Two of these, face to face, make the frame of a 50 mm wheel that can also slide sideways on six free rubber rollers; 240 are needed a year. From the wheel's centre, the roller axes are tangents at 19.5 mm, and each roller is 11 mm thick and 14 mm long, with a 14.5 mm sleeve on a 2 × 18 mm pin; the hub has a spigot of 15.92 mm, 1 mm high, in a 26.5 mm disc with M2 threads, three used per wheel, on a 22 mm circle, and the screws come from the opposite side, where little room is left for heads. The wheel carries about 13 N and half of a 0.43 N m axle torque in a wet, gritty 77.9 mm bore, its middle plane 25 mm from the pipe's, and only rubber may touch the wall.

If the wheel splits through the roller pins, one plate pattern makes both halves. Each is milled from aluminium plate to 3 mm thickness and anodised. Slots 1 mm deep in the joint face trap the pins, which rest on 1.6 mm at each end, so no pin needs a fastener of its own.

The roller pockets are 14.8 mm long, 0.15 mm more than the sleeve at each end. Their inner edge follows the roller's crown with 0.6 mm of air. Six 2.5 mm holes between the pockets take blind rivets that close the wheel.

The 16 mm eye centres on the hub's spigot. The three screw holes have recesses 4.1 mm wide and 1 mm deep, which sink half of each head.

The rim's radius is 23.3 mm. Because the pipe curves in toward the wheel's outer side, the outer edge is bevelled by 1 mm. That keeps the spokes off the wall when the wheel stands on the gap between two rollers.

The part in CadQuery (millimetres):

```python
"""Wheel plate. Half of a wheel's frame; the face with the pin slots lies on z = 0."""

import cadquery as cq

WHEEL_R = 25
M2_CLEAR = 2.2
PLATE_T = 3
PLATE_R = 23.3
PLATE_EYE = 16
PLATE_EDGE, PLATE_BEVEL = 0.3, 1  # the bevel keeps the spokes 0.7 off a 77.9 bore
ROLLERS, ROLLER_AT, ROLLER_LONG, ROLLER_GAP = 6, 19.5, 14, 0.4
POCKET_R, NOTCH_R, NOTCH_AT = 1.7, 3, 25.2
PIN_D = 2
PIN_SLOT = 19
RIVET_HOLE = 2.5
DISC_PCD = 22
PLATE_RECESS = (4.1, 1)
UP = (True, True, False)


def at_rollers(tool):
    """A copy of the tool at each roller, with its x axis pointing outwards."""
    return (
        cq.Workplane("XY")
        .polarArray(ROLLER_AT, 180 / ROLLERS, 360, ROLLERS)
        .eachpoint(lambda place: tool.val().moved(place), True)
    )


half = ROLLER_LONG / 2 + ROLLER_GAP
slot = cq.Workplane("XY").box(PIN_D, PIN_SLOT, PIN_D / 2, centered=UP).edges("|Z").fillet(0.85)
pocket = (
    cq.Workplane("XY")
    .box(ROLLER_AT, 2 * half, PLATE_T, centered=UP)
    .intersect(cq.Workplane("XY").center(ROLLER_AT, 0).circle(WHEEL_R + 0.6).extrude(PLATE_T))
    .edges("|Z")
    .edges("<X")
    .fillet(POCKET_R)
)
bevel = (
    cq.Workplane("XZ")
    .polyline([
        (PLATE_R - PLATE_BEVEL, PLATE_T),
        (PLATE_R + PLATE_BEVEL, PLATE_T),
        (PLATE_R + PLATE_BEVEL, PLATE_T - 2 * PLATE_BEVEL),
    ])
    .close()
    .revolve(360, (0, 0, 0), (0, 1, 0))
)

plate = (
    cq.Workplane("XY")
    .circle(PLATE_R)
    .extrude(PLATE_T)
    .cut(at_rollers(pocket))
    .cut(
        cq.Workplane("XY")
        .polarArray(NOTCH_AT, 0, 360, ROLLERS)
        .circle(NOTCH_R)
        .extrude(PLATE_T)
    )
    .faces(">Z")
    .edges()
    .chamfer(PLATE_EDGE)
    .cut(bevel)
    .cut(at_rollers(slot))
)

result = (
    plate.copyWorkplane(cq.Workplane("XY", origin=(0, 0, PLATE_T)))
    .pushPoints([(0, 0)])
    .hole(PLATE_EYE)
    .polarArray(ROLLER_AT, 0, 360, ROLLERS)
    .hole(RIVET_HOLE)
    .polarArray(DISC_PCD / 2, 0, 360, 3)
    .cboreHole(M2_CLEAR, *PLATE_RECESS)
)
```
